In each CEE 7/3 socket of a power strip, one sprung piece must touch both earth strips on the plug's sides and join them to an earth bar.

Depths are from the socket's face, other sizes from its centre.
- The plug spreads the two contact points to 32 mm apart. They must touch before the plug's front is 7.9 deep, when its pins meet their contacts.
- The well's floor ends 19.5 deep. The piece lies behind it, pressed to it at the middle by a rib 1.4 wide that is made to suit.
- Grooves for the legs run from 14 to 22.4 out, 3.8 wide at 2 deep and 5.6 at the floor's rear. Tips must stay behind the 2 mm face.
- The bar's front is 40 deep; its slot is 5 × 1, 3.5 off both axes.
- Life: 5,000 insertions.
- 180,000 a year.

One strip of brass C260, 0.8 thick, does both springs and the solder tail, stamped and bent in a progressive die.

The noses stand 28.9 apart and 7 deep, so earth makes first. A plug moves each by 1.55 mm. If only the 12.9 mm leg bent, that would take about 40 N and over 1,000 MPa, far past yield. So I let the base bend too: it is free for 16.3 mm from the rib to each leg. The force falls to about 8.5 N and the stress to 8.5 × 12.9 / 0.43 = 255 MPa in the plain base.

The legs are 4 wide and taper to 3 at the tips, to clear the groove. Their ends curl outward behind the face, so a plug meets only the sloping ramps.

The 4 mm tail leaves the base's side and runs back through the bar's slot to 41.6 deep. Round reliefs of R1.5 blend its root into the flexing base, which is 0.6 narrower there; I expect it to yield locally at the first plug.

The model, in OpenSCAD:

```openscad
// Earth clip. z runs forward from the rear of its base, which lies 20.3 behind the socket's face.

$fn = 96;
eps = 0.01;

PORT_Y = 22.5;
RAIL = 5.6;
PLAY = 0.2;
RAIL_FRONT = PORT_Y - RAIL / 2 - PLAY;
WELL_D = 38.5;
CLIP_T = 0.8;
CLIP_W = 4;
CLIP_TAPER = [2, 13, 3];  // taper: from and to what height, and the tip's width
CLIP_LEG = [[17, CLIP_T / 2], [14.8, 13.6], [17.3, 17], [19.8, 17.5]];  // CEE 7/3: 29 between the noses, spread to 32 by the plug
CLIP_BEND = 0.7;
CLIP_TAIL = 3.5;
CLIP_AT = RAIL_FRONT + CLIP_T;
TAIL_W = 4;
TAIL_END = 41.6;
TAIL_BEND = 1.5;  // bent along the grain, at 1.5 times the legs' radius
CLIP_RELIEF = [1.5, 0.6];

function reversed(v) = [for (i = [len(v) - 1:-1:0]) v[i]];

// Points along one side of a strip: its start, the arc of each bend, its end.
function strip_side(path, offset, radius) =
    let (
        last = len(path) - 1,
        normals = [for (i = [0:last - 1]) let (d = path[i + 1] - path[i]) [-d.y, d.x] / norm(d)]
    )
    [
        path[0] + normals[0] * offset,
        for (i = [1:last - 1])
            let (
                n1 = normals[i - 1],
                n2 = normals[i],
                turn = atan2(cross(n1, n2), n1 * n2),
                r = sign(turn) * radius,
                centre = path[i] + (n1 + n2) * (r / (1 + n1 * n2)),
                start = atan2(n1.y, n1.x),
                steps = ceil($fn * abs(turn) / 360)
            )
            for (k = [0:steps])
                let (a = start + turn * k / steps)
                centre + (offset - r) * [cos(a), sin(a)],
        path[last] + normals[last - 1] * offset
    ];

// Section of a strip that is bent along a middle line.
module bent(path, t, radius) {
    polygon(concat(
        strip_side(path, t / 2, radius + t / 2),
        reversed(strip_side(path, -t / 2, radius + t / 2))
    ));
}

function both_legs(leg) = concat([for (p = reversed(leg)) [-p.x, p.y]], leg);

function tail_path(t, offset, depth, end = TAIL_END) =
    [[0, t / 2], [offset, t / 2], [offset, depth - end]];

// Two sprung, tapered legs on a base, with a solder tail to the rear.
module spring_contact(leg, t, width, taper, radius, tail, tail_y, relief, neck = TAIL_W) {
    low = taper[0];
    high = taper[1];
    tip = taper[2];
    r = relief[0];
    deep = relief[1];

    module legs() {
        intersection() {
            rotate([90, 0, 90])
                linear_extrude(width + 2 * eps, center = true)
                    bent(both_legs(leg), t, radius);
            rotate([90, 0, 0])
                linear_extrude(2 * WELL_D, center = true)
                    polygon(both_legs([[width / 2, -eps], [width / 2, low], [tip / 2, high], [tip / 2, 2 * high]]));
        }
    }

    module solder_tail(w) {
        translate([0, tail_y, 0])
            rotate([90, 0, 0])
                linear_extrude(w, center = true)
                    bent(tail, t, TAIL_BEND * radius);
    }

    // round reliefs blend the tail into the base, which flexes with every plug
    module blend() {
        intersection() {
            solder_tail(neck + 2 * r);
            translate([width / 2 - eps, tail_y - neck - 2 * r, -width / 2])
                cube([r - deep, 2 * (neck + 2 * r), width]);
        }
    }

    module reliefs() {
        for (side = [-1, 1])
            translate([width / 2 + r - deep, tail_y + side * (neck / 2 + r), 0])
                cylinder(r = r, h = 2 * (radius + t), center = true);
    }

    difference() {
        union() {
            legs();
            blend();
        }
        reliefs();
    }
    solder_tail(TAIL_W);
}

tail = tail_path(CLIP_T, CLIP_TAIL, CLIP_AT);

spring_contact(CLIP_LEG, CLIP_T, CLIP_W, CLIP_TAPER, CLIP_BEND, tail, CLIP_TAIL, CLIP_RELIEF);
```
